We need a piece that joins a drone's propeller to the top of its motor. Datum: the motor's top face, on its axis.
- The motor has a centring recess 8 mm across and 2 mm deep, and three M2 threads, 4 mm deep, on a 15 mm circle.
- The propeller's hub is 14 mm across and 8 mm thick, with a 5.1 mm bore. A washer 2.5 mm thick and an M5 lock nut clamp it.
- The propeller must run true: it turns at up to 6,200 rpm.
- Thrust is 12 N and torque 0.25 N m. Half the motors turn the other way, with the same piece.
- Propellers come off with a spanner each time the craft is packed.
- 1,200 a year.

Running true matters most, so the centring pilot, the propeller's seat and the stud are all turned in one chucking. The pilot is 7.97 mm for the 8 mm recess, and 1.5 mm long, so the flange seats before the pilot touches bottom.

The flange is 20 mm across and 2.5 mm thick. A boss 15 mm across raises the propeller's seat to 6 mm. The M2 heads sink into it through 4.4 mm counterbores and end 1.5 mm below the seat, clear of the hub.

The M5 stud reaches 26 mm. Seat, hub and washer take up 16.5 mm of that. The 9.5 mm left is more than the nut's height, so its locking insert is fully engaged. Thrust puts less than 1 MPa in the stud. Torque passes by friction under the nut, and the lock nut serves both directions of rotation. Its insert loses some grip each time the propeller comes off, so a nut that fingers alone can turn all the way on must be replaced before flight. 6061-T6 turns cleanly and keeps the rotating mass low. The three screw holes are milled afterwards.

The model, in build123d:

```python
"""Prop adapter."""

from build123d import *

CLEAR = {2: 2.3, 2.5: 2.8, 3: 3.3}
ADAPTER_D, ADAPTER_T, ADAPTER_H, ADAPTER_PCD, ADAPTER_CBORE, PILOT_D, PILOT_H = 20, 2.5, 6, 15, 4.4, 8, 1.5
STUD_D = 5
STUD_TOP = 26
STUD_TIP = 0.6
PILOT_PLAY = 0.03
WASHER_D = 15
UP = (Align.CENTER, Align.CENTER, Align.MIN)
DOWN = (Align.CENTER, Align.CENTER, Align.MAX)


def bore(d, depth):
    Cylinder(d / 2, depth, align=DOWN, mode=Mode.SUBTRACT)


with BuildPart() as adapter:
    Cylinder((PILOT_D - PILOT_PLAY) / 2, PILOT_H, align=DOWN)
    Cylinder(ADAPTER_D / 2, ADAPTER_T, align=UP)
    Cylinder(WASHER_D / 2, ADAPTER_H, align=UP)
    Cylinder(STUD_D / 2, STUD_TOP, align=UP)
    chamfer(adapter.edges().group_by(Axis.Z)[-1], STUD_TIP)
    with Locations((0, 0, ADAPTER_H)), PolarLocations(ADAPTER_PCD / 2, 3):
        bore(ADAPTER_CBORE, ADAPTER_H - ADAPTER_T)
        bore(CLEAR[2], ADAPTER_H)

result = adapter.part
```
